- Job: the head of a small robot. It holds a camera on the neck servo and shields it from knocks.
- Datum: top face of the servo's output disc, on the vertical neck axis.
- Disc: 16 mm diameter; on a 12 mm circle four M2 threads, and 2 mm dowel holes between them; centre screw reached through 5 mm.
- Camera: case 35 mm wide, 26 mm high, 26 mm deep, 30 g. Four M2 threads in its front, 13 mm to each side and 9 mm above and below the middle. The lens, 8 mm wide, stands 3 mm proud, 4 mm below the middle. The lead leaves through the top.
- View: forward, wide-angle, nothing in front of the lens.
- Motion: 120° each way; free within 30 mm of the axis. The arms' leads loop past just outside that.
- Load: servo stall, 4.7 N m.
- Six a year.

The camera needs a front, two sides and a foot, and its lead needs an open top. That is one sheet with three folds: 2 mm 5052-H32, laser-cut and folded, with the dowel holes reamed.

Stall torque sets the thickness. Two dowels on a 12 mm circle take 392 N each, and 392 / (2 x 2) = 98 MPa is about half the sheet's yield.

The box is 44 mm wide and 38 mm deep, with 2.5 mm beside the camera and sides that reach 10 mm behind it. Its farthest corner, rounded by the fold, is under 30 mm from the axis. The lens passes a 9 mm hole and ends 1 mm in front of the sheet, so the rim stays out of the picture.

The camera's underside is 15 mm up, above the dowels, which stand proud to be pulled. The foot is 34 mm wide, so its fold ends clear of the side folds. Each side has a 26 x 23 mm window with a 4 mm diagonal, which saves mass.

The model, in FreeCAD:

```python
"""Camera bracket. The open-topped box on the neck horn: a face, two sides and a foot."""

import FreeCAD as App
import Part
from FreeCAD import Vector
from math import cos, hypot, radians, sin, tan

THICK = 2
CLEAR = {2: 2.2, 2.5: 2.7, 3: 3.2}
HORN_PCD = 12
HORN_WAY = 5
HORN_HOLES = [(HORN_PCD / 2 * cos(radians(a)), HORN_PCD / 2 * sin(radians(a))) for a in range(45, 360, 90)]
PIN_D = 2
PIN_HOLES = [(HORN_PCD / 2 * cos(radians(a)), HORN_PCD / 2 * sin(radians(a))) for a in range(0, 360, 90)]
HORN_PINS = PIN_HOLES[::2]
HORN_END = 9.5
HEAD_HALF, HEAD_FRONT, HEAD_REAR, HEAD_Z, HEAD_NECK, LENS_Z, LENS_D = 22, -22, 16, (11, 43), 17, 24, 8
CAMERA_Z = 28
CAMERA_SCREWS = [(x, CAMERA_Z + z) for x in (-13, 13) for z in (-9, 9)]
YZ = App.Placement(Vector(0, 0, 0), App.Rotation(Vector(1, 1, 1), 120))


def rounded(points, radius):
    """A polygon with round corners; a third number at a point is that corner's own radius."""
    corners = [Vector(p[0], p[1], 0) for p in points]
    arcs, ends = [], []
    for i, p in enumerate(points):
        corner = corners[i]
        r = p[2] if len(p) > 2 else radius
        if not r:
            arcs.append(None)
            ends.append((corner, corner))
            continue
        back = (corners[i - 1] - corner).normalize()
        ahead = (corners[(i + 1) % len(corners)] - corner).normalize()
        half = back.getAngle(ahead) / 2
        start = corner + back * (r / tan(half))
        end = corner + ahead * (r / tan(half))
        middle = corner + (back + ahead).normalize() * (r / sin(half) - r)
        arcs.append(Part.Arc(start, middle, end).toShape())
        ends.append((start, end))
    edges = []
    for i, arc in enumerate(arcs):
        if arc:
            edges.append(arc)
        edges.append(Part.LineSegment(ends[i][1], ends[(i + 1) % len(ends)][0]).toShape())
    return Part.Face(Part.Wire(edges))


def both_sides(half):
    """The points of an outline from those of its +x half."""
    return [*half, *((-p[0], *p[1:]) for p in reversed(half))]


def braced(width, height, bar):
    """The two openings of a window crossed by a rising diagonal bar."""
    x, y = width / 2, height / 2
    diagonal = hypot(width, height)
    opening = [(x, -y), (x, y - bar / 2 * diagonal / width), (-x + bar / 2 * diagonal / height, -y)]
    return Part.makeCompound([rounded(opening, 1), rounded([(-a, -b) for a, b in opening], 1)])


def channel(half, depth, sheet):
    """The section of a U: its back on y = 0, its legs along +y."""
    return rounded(both_sides([
        (half, 0, 2 * sheet), (half, depth), (half - sheet, depth), (half - sheet, sheet, sheet)]), 0)


def angle(along_x, along_y, sheet):
    """The section of an L with its heel at the origin."""
    return rounded([(0, 0, 2 * sheet), (along_x, 0), (along_x, sheet),
                    (sheet, sheet, sheet), (sheet, along_y), (0, along_y)], 0)


def holes(d, points, direction):
    return [Part.makeCylinder(d / 2, THICK, p, direction) for p in points]


def horn_pattern():
    """Four M2 holes and two reamed dowel holes on the horn's bolt circle, and a way to the horn screw."""
    up = Vector(0, 0, 1)
    return (holes(CLEAR[2], [Vector(x, y, 0) for x, y in HORN_HOLES], up)
            + holes(PIN_D, [Vector(x, y, 0) for x, y in HORN_PINS], up)
            + holes(HORN_WAY, [Vector(0, 0, 0)], up))


def slot(length, width, z):
    """A slot through the face, along x."""
    r = width / 2
    x = length / 2 - r
    y = HEAD_FRONT
    outline = Part.Wire([
        Part.LineSegment(Vector(-x, y, z - r), Vector(x, y, z - r)).toShape(),
        Part.Arc(Vector(x, y, z - r), Vector(x + r, y, z), Vector(x, y, z + r)).toShape(),
        Part.LineSegment(Vector(x, y, z + r), Vector(-x, y, z + r)).toShape(),
        Part.Arc(Vector(-x, y, z + r), Vector(-x - r, y, z), Vector(-x, y, z - r)).toShape(),
    ])
    return Part.Face(outline).extrude(Vector(0, THICK, 0))


low, high = HEAD_Z
box = channel(HEAD_HALF, HEAD_REAR - HEAD_FRONT, THICK).extrude(Vector(0, 0, high - low))
box.translate(Vector(0, HEAD_FRONT, low))

foot = angle(HORN_END - HEAD_FRONT, low + 1, THICK).extrude(Vector(0, 0, 2 * HEAD_NECK))
foot.translate(Vector(HEAD_FRONT, 0, -HEAD_NECK))
head = box.fuse(foot.transformed(YZ.toMatrix())).removeSplitter()

head = head.cut(horn_pattern())

inward = Vector(0, 1, 0)
head = head.cut(
    holes(LENS_D + 1, [Vector(0, HEAD_FRONT, LENS_Z)], inward)
    + holes(CLEAR[2], [Vector(x, HEAD_FRONT, z) for x, z in CAMERA_SCREWS], inward)
    + [slot(21, 5, 10.5)])

windows = braced(26, 23, 4).extrude(Vector(0, 0, 2 * HEAD_HALF))
windows.translate(Vector(-1, (low + high) / 2, -HEAD_HALF))
head = head.cut(windows.transformed(YZ.toMatrix()).Solids)

result = head.removeSplitter()
Part.show(result)
```
